Two hand levers on a crawler clamp its gas springs. Each lever is a pair of side plates, 30 mm apart, with the spring between them. Design one side plate.

- Datum: the pivot's axis, an 8 mm shoulder pin.
- The spring's eye turns on a second 8 mm pin, 37 mm ahead of the pivot and 26 below it.
- A hand grip, 20 mm across, sits 233 mm ahead and 60.5 below, on an M5 screw. With the lever shut, it rests on the spring's 18 mm tube, and so stops the lever.
- The spring pushes with 350 N, shared by the pair. The hand pulls with about 70 N at the grip.
- The lever swings through 90° and is used with wet gloves, so no sharp edges.
- Outdoors, in salt and spray.
- 160 plates a year.

Three holes fix this plate, and the loads are small: each plate takes 175 N from the spring and 35 N from the hand. I cut a blank from 10 mm 6061 by laser, mill it all round and ream the two 8 mm pin holes, so the pins sit in them without rattling. The grip's hole is 5.5 mm. The plate is anodised black against the salt, and the reamer allows for the film.

Pivot and grip ends are rounded to 11 mm radius, which leaves 7 mm of metal round the pivot pin. Four scallops, 4 mm deep, run along the upper edge from the grip. They leave about 18 mm of depth. Where the plate starts to widen, 135 mm from the grip, 35 N bends it to less than 7 MPa. The worst place is the spring's pin hole, 199 mm from the grip: 7 N m there make about 10 MPa, which is still little for 6061.

A 0.6 mm chamfer runs round both faces for the gloves. Alone it would miss the eight corners where the scallops meet the upper edge: these run across the plate's 10 mm, right under the fingers, and would stay sharp. So they are rounded to 1 mm radius. Two more 5 mm holes lie near the pivot end.

CAD program (CadQuery, mm):

```python
"""Lever cheek."""

import math
import cadquery as cq

CLEAR = {3: 3.4, 4: 4.5, 5: 5.5, 6: 6.6, 8: 9, 10: 11}
EDGE = 0.6  # chamfer round milled plates
PIVOT_Y, PIVOT_Z, PIN_D = 213, 316, 8
STRUT_PIN_Y, STRUT_PIN_Z = 176, 290
LEVER_T = 10
LEVER_R = 11
LEVER_HOLES, LEVER_HOLE_D = [(-17, -14), (-49, -43)], 5
SCALLOPS, SCALLOP_FIRST, SCALLOP_STEP, SCALLOP_R, SCALLOP_DEEP = 4, 11, 17, 6.5, 4
SCALLOP_EDGE_R = 1  # where the scallops meet the upper edge, under the fingers
GRIP_D = 20
GRIP_ALONG = 198
STRUT_D = 18
LUG_Y = -178
LUG_Z = 192
STRUT_SLOPE = math.atan2(STRUT_PIN_Z - LUG_Z, STRUT_PIN_Y - LUG_Y)
GRIP_RISE = (STRUT_D + GRIP_D) / 2  # the grip lies on the strut and stops the lever past centre
GRIP_Y = STRUT_PIN_Y - GRIP_ALONG * math.cos(STRUT_SLOPE) - GRIP_RISE * math.sin(STRUT_SLOPE)
GRIP_Z = STRUT_PIN_Z - GRIP_ALONG * math.sin(STRUT_SLOPE) + GRIP_RISE * math.cos(STRUT_SLOPE)


def belt(*wheels):
    """The outline of a belt round circles (x, y, r), anticlockwise; r < 0 is a hollow, 0 a corner."""
    spans = []
    for (x0, y0, r0), (x1, y1, r1) in zip(wheels, wheels[1:] + wheels[:1]):
        way = math.atan2(y1 - y0, x1 - x0) + math.asin((r0 - r1) / math.hypot(x1 - x0, y1 - y0))
        nx, ny = math.sin(way), -math.cos(way)
        spans.append(((x0 + r0 * nx, y0 + r0 * ny), (x1 + r1 * nx, y1 + r1 * ny), r1))
    outline = cq.Workplane("XY").moveTo(*spans[0][0])
    for (_, end, r), following in zip(spans, spans[1:] + spans[:1]):
        outline = outline.lineTo(*end)
        if r:
            outline = outline.tangentArcPoint(following[0], relative=False)
    return outline.close()


def make_lever_cheek():
    """Drawn about the pivot."""
    grip = cq.Vector(GRIP_Y - PIVOT_Y, GRIP_Z - PIVOT_Z)
    shoulder = cq.Vector(-91, -26)
    run = shoulder - grip
    slope = math.degrees(math.atan2(run.y, run.x) + math.asin((22 - LEVER_R) / run.Length))
    cheek = belt(
        (grip.x, grip.y, LEVER_R),
        (-100, -33, -5),
        (-60, -43, 13),
        (0, 0, LEVER_R),
        (-55, -21, -5),
        (shoulder.x, shoulder.y, 22),
    ).extrude(LEVER_T / 2, both=True)
    scallops = (
        cq.Workplane("XY", origin=(grip.x, grip.y, 0))
        .transformed(rotate=(0, 0, slope))
        .pushPoints([(SCALLOP_FIRST + k * SCALLOP_STEP, LEVER_R + SCALLOP_R - SCALLOP_DEEP) for k in range(SCALLOPS)])
        .circle(SCALLOP_R)
        .extrude(LEVER_T, both=True)
    )

    def from_grip(edge):
        return math.dist((edge.Center().x, edge.Center().y), (grip.x, grip.y))

    return (
        cheek.cut(scallops)
        # of all corners, only the scallops' lie between the grip's round end and the middle of the run
        .edges("|Z")
        .filter(lambda e: LEVER_R + 0.5 < from_grip(e) < run.Length / 2)
        .fillet(SCALLOP_EDGE_R)
        .faces("|Z")
        .edges()
        .chamfer(EDGE)
        .faces(">Z")
        .workplane(origin=(0, 0, 0))
        .pushPoints([(0, 0), (STRUT_PIN_Y - PIVOT_Y, STRUT_PIN_Z - PIVOT_Z)])
        .hole(PIN_D)
        .pushPoints([(grip.x, grip.y)])
        .hole(CLEAR[5])
        .pushPoints(LEVER_HOLES)
        .hole(LEVER_HOLE_D)
    )


result = make_lever_cheek()
```
